A refrigerator cabinet needs a cross member low in front. It joins the two sides, holds two levelling feet and carries the door's bottom hinge.

Origin: floor, cabinet middle, front face; y runs back.

- Space: z = 13 to 65, with the cabinet's sheet underside resting on top. The front must be flush at y = 0.
- Sides: inner faces at x = ±296.2; their front flanges fill the face beyond x = ±272.
- Feet: M8, at x = ±260, y = 40. They screw into weld nuts that sit on top of the sheet, over 10.5 mm holes. Each bears about 450 N (83 kg empty plus 1,000 N on the shelves, over four feet).
- Hinge: a plate 111 mm wide centred at x = 240, with M5 bolts at x = 220, 240 and 260, z = 46. The door can also hang on the left. It weighs 147 N, and 60 N on the handle of the fully open door twists the hinge by 60 x 0.568 = 34 N m.
- Air for the compressor comes through about 8,000 mm² of slots just ahead, within x = ±243.

Quantity: 3,000 a year.

Feet and hinge put concentrated loads here, so I use 2 mm galvanised steel, laser-cut and folded to an open channel. It is spot-welded into the shell and powder-coated with it.

The twist pries the hinge plate about its edge, on average 55.5 mm from the bolts: 34,100 / 55.5 = 614 N over three bolts. Pressed-in clinch nuts take them, in 6.4 mm holes. Their shanks are 0.9 mm long, so they would stand through the shell's usual 0.8 mm sheet. Both ends have the three holes, for either hand of door.

The bottom flange runs 80 mm back, so each foot sits at its middle, and a 20 mm lip stiffens its free edge. A 14 mm top flange carries the cabinet's underside. The front face stops at x = ±272 to clear the side flanges, while tabs 35 mm high reach on to the sides for welding.

Seven windows of 45 x 25 mm pass the air. They total 7,875 mm², but the hinge plate covers the outer 18 mm of one, and the blank on the other side covers part of another.

The model, in build123d:

```python
"""Front rail."""

from itertools import pairwise
from build123d import *

SIDE = 297
FOOT = 13
T = 0.8
RAIL_T = 2
PLATE_T = 5
FLANGE = 25
LAP = 20
BASE_Z = 65
MOUTH = SIDE - FLANGE
INNER = SIDE - T
HINGE_X = 240
RIGHT = (1, 0, 0)
FORE = (0, -1, 0)
UP = (0, 0, 1)
BOTH = (-1, 1)


def at(x, y, z, out=UP):
    """A place whose z points out; on upright faces its y points up."""
    return Plane((x, y, z), x_dir=RIGHT if out[2] else Vector(UP).cross(Vector(out)), z_dir=out).location


FEET = [Pos(s * 260, y) for y in (40, 490) for s in BOTH]
LOW_BOLTS = [at(s * HINGE_X + x, -t, 46, FORE) for s, t in ((1, PLATE_T), (-1, T)) for x in (-20, 0, 20)]


def run(plane, sketch, span, mode=Mode.ADD):
    """Extrudes a section between two coordinates of the axis that is square to its plane."""
    axis = Vector([abs(c) for c in plane.z_dir])
    extrude(Pos(axis * min(span)) * plane.location * sketch, abs(span[1] - span[0]), dir=axis, mode=mode)


def fold(plane, points, span, t=T):
    """Sheet bent with an inside radius of one thickness; the metal lies left of the line through the points."""
    line = [Vector(p) for p in points]
    lefts = [Vector(UP).cross(b - a).normalized() for a, b in pairwise(line)]
    other = [p + (m + n) * (t / (1 + m.dot(n))) for p, m, n in zip(line, lefts[:1] + lefts, lefts + lefts[-1:])]
    with BuildSketch() as section:
        Polygon(*line, *other[::-1], align=None)
        for p, q, (m, n) in zip(line[1:], other[1:], pairwise(lefts)):
            for corner, radius in zip((p, q), (2 * t, t) if m.cross(n).Z > 0 else (t, 2 * t)):
                fillet(section.vertices().sort_by_distance(corner)[0], radius)
    run(plane, section.sketch, span)


def holes(places, d, depth=8):
    with Locations(*places):
        Hole(d / 2, depth)


def windows(places, w, h, slot=False):
    """Rectangles, or slots with round ends, through a sheet."""
    with BuildSketch() as shape:
        SlotOverall(max(w, h), min(w, h), rotation=90 * (h > w)) if slot else Rectangle(w, h)
    with Locations(*places):
        add(Pos(Z=-5) * Solid.extrude(shape.face(), (0, 0, 10)), mode=Mode.SUBTRACT)


def rail(section, ys):
    """A cross member with tabs for the side panels"""
    fold(Plane.YZ, section, (-MOUTH, MOUTH), RAIL_T)
    fold(Plane.XZ, [(-INNER, FOOT + 35), (-INNER, FOOT), (INNER, FOOT), (INNER, FOOT + 35)], ys, RAIL_T)
    holes([Pos(Z=FOOT) * foot for foot in FEET], 10.5)


with BuildPart() as part:
    rail([(14, BASE_Z), (0, BASE_Z), (0, FOOT), (80, FOOT), (80, FOOT + LAP)], (5, 75))
    holes(LOW_BOLTS, 6.4)
    windows([at(x, 0, 40, FORE) for x in range(-180, 181, 60)], 45, 25)  # air to the compressor

result = part.part
```
